Rear half of a patrol robot's pillar-shaped body, 40 a year. It is bonded to the front half in the plane through the robot's vertical axis. Heights are from the floor, distances from that axis, in mm.

- Foot: laps over a skirt of radius 264 that ends at 152.
- Top: the head, an oval of 450 x 390 with a 3.6 wall, has its rim at 1,099 and laps over 22 of neck with 2 of play. It is screwed to bosses, 11 tapering to 9, that reach out through the neck from tabs inside it, at 1,112. On each side their axes meet the head's skin squarely at two points: 205 across and 79 behind the axis, and 153 across and 142 behind it.
- Two plates, 172 x 252, lie flat at the rear, centred at 880 and 430, their seats 172 and 188 from the axis. Six M4 screws hold each, at ±78 across and 0 and ±112 in height. Hands and units need 140 x 220 behind them.
- A rounded hip on each side reaches 275 at height 551, with a lens 57 x 28 from 562 up, just behind the joint.
- Inside, a deck's soft rim reaches radius 266 at 165.

It carries itself and the two plates, the upper one with switches, a fan and a loudspeaker, about 0.8 kg in all, and takes knocks.

A shell nearly a metre tall, at 40 a year, is vacuum formed from ABS with a 3.6 mm wall. Parting the body through its widest line lets the half, hips included, come off the mould to the rear.

At the foot the radius is 270 mm, which leaves 2.4 mm round the skirt. At the top a sloping shoulder steps in by 5.6 mm, the head's wall and its play, to form the neck.

The two plates lie in recesses. Their floors are flat seats on the curved back, and their sides flare by about 16° with 5 mm radii at the floor, so the sheet draws in without tearing.

The openings of 140 x 220 mm are routed afterwards and leave a 16 mm seat under each plate, with 5 mm holes for M4 inserts. The lens windows are routed too. Four 12 mm holes in the neck let the tabs' bosses through, so the head's screws do not squeeze the thin lap.

The part in build123d (millimetres):

```python
"""Body rear."""

import functools
import math
from build123d import *

SIDES = (1, -1)


def polar(r, degrees):
    return r * math.cos(math.radians(degrees)), r * math.sin(math.radians(degrees))


WALL = 3.6
SEAM_GLUE = 0.15
SEAM_Z = 1099
WAIST_Z = 146  # the body's lower edge
WAIST_R = 270
HEAD_A, HEAD_B = 225, 195  # half width and half depth at the seam
BODY_LINES = [
    (152, WAIST_R, WAIST_R), (228, WAIST_R, WAIST_R), (228, 249, 210), (600, 238, 214), (SEAM_Z, HEAD_A, HEAD_B),
]  # z, half width, half depth: the poles of two curves
BROW_Z = 1293
BROW_A = 220
RUN_ON = 45  # the skins run on past their trim lines
NECK_H, NECK_PLAY, SHOULDER = 22, 2, 50  # the lap under the head: formed shells stray by 1.1 a side, their walls by 0.5
SHOULDER_Z = SEAM_Z + 1.4  # the head's rim stands 1 above the shoulder
NECK_HOLE = 12
POD = dict(z=551, out=275, plan=160, r=36)
BLEND = 5
SLOT_Z, SLOT_H, SLOT_BACK, SLOT_PLAN, SLOT_R, SLOT_DRAFT, SLOT_EDGE = 235, 38, 222, 400, 12, 10, 10
POD_LENS_L = 57
POD_LENS_Z = (562, 590)
POD_LENS_X = 220
HEAD_SCREW_Z, HEAD_SCREW_TURNS = SEAM_Z + 13, (24, 47)
PANEL_Y = 172
PANEL_Z = 880
PANEL_W = 172
PANEL_H = 252
DOOR_Y, DOOR_Z = 188, 430  # a plain cover below it, for the fuses, the control board and the plugs
HATCH_W, HATCH_H, HATCH_R = 140, 220, 10
PANEL_SCREWS = [(x, z) for x in (-78, 78) for z in (-112, 0, 112)]


def facing(point, way):
    """A place at a point, with its z along a direction."""
    return Location(Plane(origin=point, z_dir=way))


def slab(x, y, z):
    """A box between two values on each axis."""
    return Solid.make_box(abs(x[1] - x[0]), abs(y[1] - y[0]), abs(z[1] - z[0]), Plane((min(x), min(y), min(z))))


def oval(z, a, b):
    """A level ellipse of the shells, starting at the rear."""
    return Pos(0, 0, z) * Rot(0, 0, 90) * Face(Wire(Edge.make_ellipse(b, a)))


def blister(z, out, plan, r, inset, side):
    """A hip: a lying disc with a round rim, most of it inside the shell."""
    with BuildPart() as disc:
        with BuildSketch(Plane.XZ):
            SlotOverall(2 * (plan - inset), 2 * (r - inset))
            split(bisect_by=Plane.YZ)
        revolve(axis=Axis.Z)
    return Pos(side * (out - plan), 0, z) * Rot(0, 0, 110 + 90 * side) * disc.part


def head_size(z, inset=0.0):
    """Half width and half depth of the head's straight part."""
    a = HEAD_A + (BROW_A - HEAD_A) * (z - SEAM_Z) / (BROW_Z - SEAM_Z)
    return a - inset, a * HEAD_B / HEAD_A - inset


def on_head(z, turn, inset=0.0):
    """A place on the head's skin, facing out; turn is the oval's parameter, not the true angle, and counts from the left side toward the rear."""
    (a, b), (c, s) = head_size(z, inset), polar(1, turn)
    return facing((a * c, b * s, z), Vector(b * c, a * s, 0).normalized() + Vector(0, 0, (HEAD_A - BROW_A) / (BROW_Z - SEAM_Z)))


def body_size(z):
    """Half width and half depth of the body."""
    if not BODY_LINES[0][0] < z < SEAM_Z:
        return head_size(z) if z >= SEAM_Z else (WAIST_R, WAIST_R)
    curves = [Edge.make_bezier(*[(row[k], row[0]) for row in BODY_LINES]) for k in (1, 2)]
    return tuple(curve.find_intersection_points(Axis((0, z, 0), (1, 0, 0)))[0].X for curve in curves)


@functools.cache
def body_skin(inset=0.0):
    levels = [WAIST_Z - RUN_ON + k * (SEAM_Z + NECK_H - WAIST_Z + 2 * RUN_ON) / 32 for k in range(33)]
    return Solid.make_loft([oval(z, *(v - inset for v in body_size(z))).outer_wire() for z in levels])


@functools.cache
def neck_skin(inset=0.0):
    """All that lies under the shoulder or inside the neck."""
    step, flare = WALL + NECK_PLAY + inset, 70
    root = SHOULDER_Z - inset * math.tan(math.radians(45 - SHOULDER / 2))
    low, top = root - flare * math.tan(math.radians(SHOULDER)), SEAM_Z + NECK_H + RUN_ON - 2
    wide = head_size(root, step - flare)
    rows = [(0, 2 * WAIST_R, 1.8 * WAIST_R), (low, *wide), (root, *head_size(root, step)), (top, *head_size(top, step))]
    return Solid.make_loft([oval(*row).outer_wire() for row in rows], ruled=True)


def slot_cutter(inset):
    reach = 80
    half, flare = SLOT_H / 2 + inset * math.tan(math.radians(45 - SLOT_DRAFT / 2)), reach * math.tan(math.radians(SLOT_DRAFT))
    back = SLOT_PLAN - inset
    with BuildPart() as ring:
        with BuildSketch(Plane.XZ) as groove:
            Polygon((back, -half), (back + reach, -half - flare), (back + reach, half + flare), (back, half), align=None)
            fillet(groove.vertices().group_by(Axis.X)[0], SLOT_R + inset)
        revolve(axis=Axis.Z)
    return Pos(0, SLOT_PLAN - SLOT_BACK, SLOT_Z) * ring.part


def recess_cutter(inset, y, z):
    depth, flare, grow = 75, 21, 8 + 0.76 * inset
    with BuildPart() as recess:
        for rise, more in ((0, grow), (depth, grow + flare)):
            with BuildSketch(Plane.XZ.offset(inset - y - rise)), Locations((0, z)):
                RectangleRounded(PANEL_W + 2 * more, PANEL_H + 2 * more, HATCH_R + more)
        loft()
        fillet(recess.faces().sort_by(Axis.Y)[0].edges(), BLEND + inset)
    return recess.part


@functools.cache
def body_form(inset=0.0):
    """The body as one solid; with the wall as inset, the room inside it."""
    with BuildPart() as body:
        add(body_skin(inset))
        for side in SIDES:
            add(blister(**POD, inset=inset, side=side))
            fillet(body.edges(Select.NEW), BLEND + inset)
        for cutter, place in ((slot_cutter, ()), (recess_cutter, (PANEL_Y, PANEL_Z)), (recess_cutter, (DOOR_Y, DOOR_Z))):
            add(cutter(inset, *place), mode=Mode.SUBTRACT)
            fillet(body.edges(Select.NEW), SLOT_EDGE - inset)
        add(neck_skin(inset), mode=Mode.INTERSECT)
        edge, root = (
            body.edges().filter_by_position(Axis.Z, SHOULDER_Z - 4 * WALL, SHOULDER_Z + 0.1).filter_by(lambda e: e.length > 100).group_by(Axis.Z, tol_digits=0)[k]
            for k in (0, -1)
        )
        fillet(edge, WALL + 3 - inset)
        fillet(root, 1 + inset)
    return body.part


def half_shell(form, side, z):
    """The front (-1) or rear (1) half of a shell between two heights."""
    return (form(0.0) & slab((-400, 400), (side * SEAM_GLUE / 2, side * 400), z)) - form(WALL)


HEAD_SCREWS = [on_head(HEAD_SCREW_Z, 90 - side * (90 - turn)) for side in SIDES for turn in HEAD_SCREW_TURNS]
PANEL = Location((0, PANEL_Y, PANEL_Z), (90, 180, 0))  # seen from behind: x to the right, y up
DOOR = Location((0, DOOR_Y, DOOR_Z), (90, 180, 0))
HATCHES = [PANEL, DOOR]


def pod_window(side):
    return slab((side * POD_LENS_X, side * 300), (-10, POD_LENS_L), POD_LENS_Z)


with BuildPart() as shell:
    add(half_shell(body_form, 1, (WAIST_Z, SEAM_Z + NECK_H)))
    for hatch in HATCHES:
        with BuildSketch(Plane(hatch)):
            RectangleRounded(HATCH_W, HATCH_H, HATCH_R)
            with Locations(*PANEL_SCREWS):
                Circle(2.5)  # for M4 inserts
        extrude(amount=2 * WALL, both=True, mode=Mode.SUBTRACT)
    for side in SIDES:
        add(pod_window(side), mode=Mode.SUBTRACT)
    with Locations(*HEAD_SCREWS):
        Cylinder(NECK_HOLE / 2, 6 * WALL, mode=Mode.SUBTRACT)

result = shell.part
```
